A chromed 25.00 mm rod slides at up to 0.8 m/s through the mouth of a press-tool gas spring, and this bearing keeps it central. It sits in a closed groove of the steel seal housing, 28 mm across and 4 mm wide, that can only be reached through a 26 mm opening. It lies on the air side of the seal, so little oil gets to it, and the tool is at 0 to 80 °C. When the load leans by 1° the bearing takes up to 1.43 kN sideways, with the gas at 80 °C. Yearly need: 8,000.

The groove is closed and its opening is 2 mm smaller, so a whole ring cannot go in. I make a band with a 1.5 mm slit; its ends are overlapped to pass the opening, and it springs out into the groove.

Phenolic laminate is the material, because it is self-lubricating and little oil comes past the seal. It is turned from tube, bore and rim in one chucking so that they run true, and then slit.

The bore is 25.07 mm, for 0.07 mm of play on the rod. The outside is 28 mm, to fill the groove. At 3.9 mm wide it has 0.1 mm of end play. The side load gives 1,430 / (25 × 3.9) = 15 MPa, against about 50 MPa that I expect the laminate to bear.

The part in CadQuery (millimetres):

```python
"""Rod guide."""

import cadquery as cq

ROD_D = 25
GUIDE_R = 14
GUIDE_W = 4
RUNNING_PLAY, END_PLAY, SLIT_W = 0.07, 0.1, 1.5  # on the diameter; in the groove; between the ends
GUIDE_BORE_R = (ROD_D + RUNNING_PLAY) / 2
inner_r = GUIDE_BORE_R
outer_r = GUIDE_R
width = GUIDE_W - END_PLAY

ring = (
    cq.Workplane("XY")
    .workplane(offset=-width / 2)
    .circle(outer_r)
    .circle(inner_r)
    .extrude(width)
    .cut(cq.Workplane("XY").box(SLIT_W, outer_r, width).translate((0, outer_r, 0)))
)

result = ring
```
